A prosthetic finger swings 90° on a steel knuckle pin that is fixed in an aluminium mount. The finger is moulded in glass-filled nylon and straddles the mount with two cheeks. You design the bearing in each cheek. Distances are along the pin from the finger's mid-plane.

- Mount face: 5.1 mm.
- Cheek: 5.4 to 8 mm; it can be bored up to about 7 mm.
- Pin: 2.98 mm in diameter, ends at 7.2 mm; its last 0.3 mm is tapered and bears nothing.
- A screw head on the pin's end, 4.5 mm across and 0.7 mm high, must not stand out of the cheek.
- Worst load: 4 kg on a bent fingertip puts about 800 N on the knuckle, shared by two bearings.
- Slow swinging, greased at most once, no seals, dust and splashes.
- 3,200 a year.

The trouble is the nylon. With 400 N per cheek, the pin running directly in the cheek would bear on only 1.5 mm of it, from 5.4 to 6.9 mm, and press on it with 400 / (2.98 × 1.5) ≈ 89 MPa. An eye 6.5 mm across, seated in 2.5 mm of cheek, brings that down to 400 / (6.5 × 2.5) ≈ 25 MPa.

Phosphor bronze runs on steel with little grease and bears the 400 / (2.98 × 1.7) ≈ 79 MPa on its own short bore. The eye is a plain turned part, reamed and parted off from bar.

It reaches from 5.2 to 7.9 mm, so it clears the mount by 0.1 mm and ends just inside the cheek's face. The outside is 6.55 mm for a press fit in a 6.5 mm hole, with a reduced lead to start it straight. The bore is 3.02 mm, which gives 0.04 mm of running play. A 4.8 mm recess in the outer end swallows the screw's head.

CAD program (CadQuery, mm):

```python
"""Knuckle eye."""

import cadquery as cq

PIVOT_D, PIVOT_L, PIVOT_HEAD = 3, 14.4, 4.5
EYE_D = 6.5
EYE_Y = (5.2, 7.9)


def turned(profile):
    """Revolves a profile of (place along the axis, diameter)."""
    return (
        cq.Workplane("XZ")
        .polyline([(d / 2, a) for a, d in profile])
        .close()
        .revolve(360, (0, 0), (0, 1))
    )


EYE_OUTSIDE = [(EYE_Y[0], EYE_D - 0.2), (EYE_Y[0] + 0.3, EYE_D + 0.05), (EYE_Y[1], EYE_D + 0.05)]
EYE_BORE, EYE_RECESS = PIVOT_D + 0.02, (PIVOT_L / 2 - 0.05, PIVOT_HEAD + 0.3)

eye = turned(EYE_OUTSIDE + [(EYE_Y[1], EYE_RECESS[1]), EYE_RECESS, (EYE_RECESS[0], EYE_BORE), (EYE_Y[0], EYE_BORE)])

result = eye
```
